- Purpose: keep rug fringes and cables from being drawn into a floor robot's brush roller, without shading the brush.
- Datum: floor z 0, y 0 under the roller's axis.
- Held by a plastic grating with two 1.3 mm holes at y ±20, through bosses from z 5 to 8.7. Above them there is free height to z 10, as far out as y ±21.3.
- The roller's axis is at z 19. Its bristles are cut back to radius 14.3 in a band 3 mm wide above this part.
- A rubber lip at y -17.7 has a notch for it, 3 mm wide and open up to z 4.4.
- Load: the grating floats and lifts at about 4 N, so no more than that acts at mid-span.
- Wet dirt, and never taken out again.
- 400,000 a year.

A moulded bar would need several millimetres of section and hide part of the brush. A 1.2 mm wire is enough. Over the 40 mm between its legs, 4 N in the middle makes 40 N mm and 236 MPa even if the ends gave no restraint, and drawn 304 wire takes about twice that. Stainless also needs no plating in wet dirt.

The form is a staple. The span lies at z 3.5, which leaves 0.6 mm to the cut-back bristles, 0.3 mm to the top of the lip's notch and 2.9 mm to the floor. The legs rise through the two bosses.

Once it is fitted, the ends are upset to heads of 2 mm, 0.5 thick, on top of the bosses, so it needs no clip or glue. The bends have a centre-line radius of 1.8 mm, one and a half wire diameters.

The model, in CadQuery:

```python
"""Guard wire. A staple whose ends are upset over the guard. With a leg's extra length, its blank."""

import cadquery as cq

WIRE_Z = 3.5
WIRE_Y = 20
WIRE_D = 1.2
WIRE_TOP, WIRE_HEAD = 8.7, (2, 0.5)

leg = 0
bend = 1.5 * WIRE_D

path = (
    cq.Workplane("YZ")
    .moveTo(-WIRE_Y, WIRE_TOP + leg)
    .lineTo(-WIRE_Y, WIRE_Z + bend)
    .tangentArcPoint((bend, -bend))
    .lineTo(WIRE_Y - bend, WIRE_Z)
    .tangentArcPoint((bend, bend))
    .lineTo(WIRE_Y, WIRE_TOP + leg)
)
wire = (
    cq.Workplane("XY", origin=(0, -WIRE_Y, WIRE_TOP + leg))
    .circle(WIRE_D / 2)
    .sweep(path)
)
if not leg:
    heads = (
        cq.Workplane("XY", origin=(0, 0, WIRE_TOP))
        .pushPoints([(0, WIRE_Y), (0, -WIRE_Y)])
        .circle(WIRE_HEAD[0] / 2)
        .extrude(WIRE_HEAD[1])
    )
    wire = wire.union(heads)

result = wire
```
